- Holds one meniscus lens on the axis of an objective's lens stack. Datum: the face where a 0.5 mm spacer ring, 16.4 mm inside, presses on this part; plus is toward the tip.
- Brass barrel bore: 18.99 mm.
- The lens is 14.2 mm across. Its flat front rim lies at +0.84 mm, round a 13.4 mm curved face; its rear rim is at +0.06 mm.
- Ahead: a cell with a 16.4 mm bore up to +2.7 mm, and a dome-shaped lens reaching back to +0.83 mm on the axis.
- Behind: the next cell's face at −2.7 mm. Its 16.4 mm lens has its rim at −5.7 mm.
- Light may run from rim to rim of the two lenses and must not be cut.
- Load: clamping only. 5 to 40 °C; 600 a year.

The lens has to sit ahead of the clamped face, inside the neighbouring cell. So the part is a flange, 18.985 mm across and 2.7 mm thick, with a 16 mm snout that passes through the spacer with 0.2 mm to spare all round.

The lens goes in from the rear against a ledge at +0.84 mm with a 13.4 mm opening. The bore is 14.25 mm, which leaves 0.05 mm on the diameter for cement while the lens is centred on the cell's outside.

Behind the lens the bore flares to 15.4 mm. A straight line between the two lens rims crosses the rear face at 15.3 mm, so the flare just clears the light.

Brass matches the barrel's expansion. The cell is turned from bar, with its outside and seat cut in one chucking, and blackened against stray light.

The part in OpenSCAD (millimetres):

```openscad
// Meniscus cell. The lens goes in from the rear.
// The origin is on the axis at the part's rear face, 2.7 mm behind the face that the spacer presses on; plus is toward the tip.
// Names that end in _Z are heights above the rear face of the whole objective.

$fn = 96;

EDGE = 0.2;  // edge break; it clears the corner radius that the lathe leaves in the mating piece
NICKEL = 0.005;  // on the inner barrel, which is drawn before plating
SHOULDER_Z = 4.9;
TIP_Z = SHOULDER_Z + 44.74;
LENS_SUNK = 0.02;  // the doublet is cemented on a gauge, so far under the tip that a slide meets metal
// Radius, diameter and distance to the next face
FACES = [
    [0, 2.1, 0.25], [-2.33, 2.1, 5.64], [-4.32, 8.64, 0.12],  // front doublet, S-BSL7 and S-LAH58
    [-169, 13.4, 2.34], [-15.76, 14.2, 0.12],  // meniscus, S-NBH56
];
LENS_D = max(FACES[3][1], FACES[4][1]);
CEMENT = 0.05;  // on the diameter; each lens is centred on its cell's outside before the cement sets
STACK_D = 19;
CELL_PLAY = 0.005;
CELL_D = STACK_D - 2 * NICKEL - CELL_PLAY;
SPACER_Z = 42.9;
MENISCUS_CELL_Z = 40.2;
SNOUT_D = 16;  // front of the meniscus cell
SNOUT_Z = 44.6;
MENISCUS_FLARE_D = 15.4;  // cone that clears the beam

function unit(v) = v / norm(v);

// Half section through corners [diameter, height] or [diameter, height, chamfer], with its origin at height base.
module section(base, corners) {
    n = len(corners);
    points = [for (c = corners) [c[0] / 2, c[1] - base]];
    polygon([
        for (i = [0 : n - 1])
            let (p = points[i], before = points[(i + n - 1) % n], after = points[(i + 1) % n])
                for (q = len(corners[i]) > 2
                        ? [p + corners[i][2] * unit(before - p), p + corners[i][2] * unit(after - p)]
                        : [p])
                    q
    ]);
}

// Height of a lens face on the axis.
function vertex_z(face) =
    face == 0 ? TIP_Z - LENS_SUNK : vertex_z(face - 1) - FACES[face - 1][2];

// Height of a curved lens face at its rim.
function height(face) =
    let (radius = FACES[face][0], rim = FACES[face][1])
    vertex_z(face) - (radius - sign(radius) * sqrt(pow(radius, 2) - pow(rim, 2) / 4));

bore = LENS_D + CEMENT;

rotate_extrude()
    section(MENISCUS_CELL_Z, [
        [MENISCUS_FLARE_D, MENISCUS_CELL_Z],
        [CELL_D, MENISCUS_CELL_Z, EDGE],
        [CELL_D, SPACER_Z, EDGE],
        [SNOUT_D, SPACER_Z],
        [SNOUT_D, SNOUT_Z, EDGE],
        [FACES[3][1], SNOUT_Z],
        [FACES[3][1], height(3)],
        [bore, height(3)],
        [bore, SPACER_Z],
    ]);
```
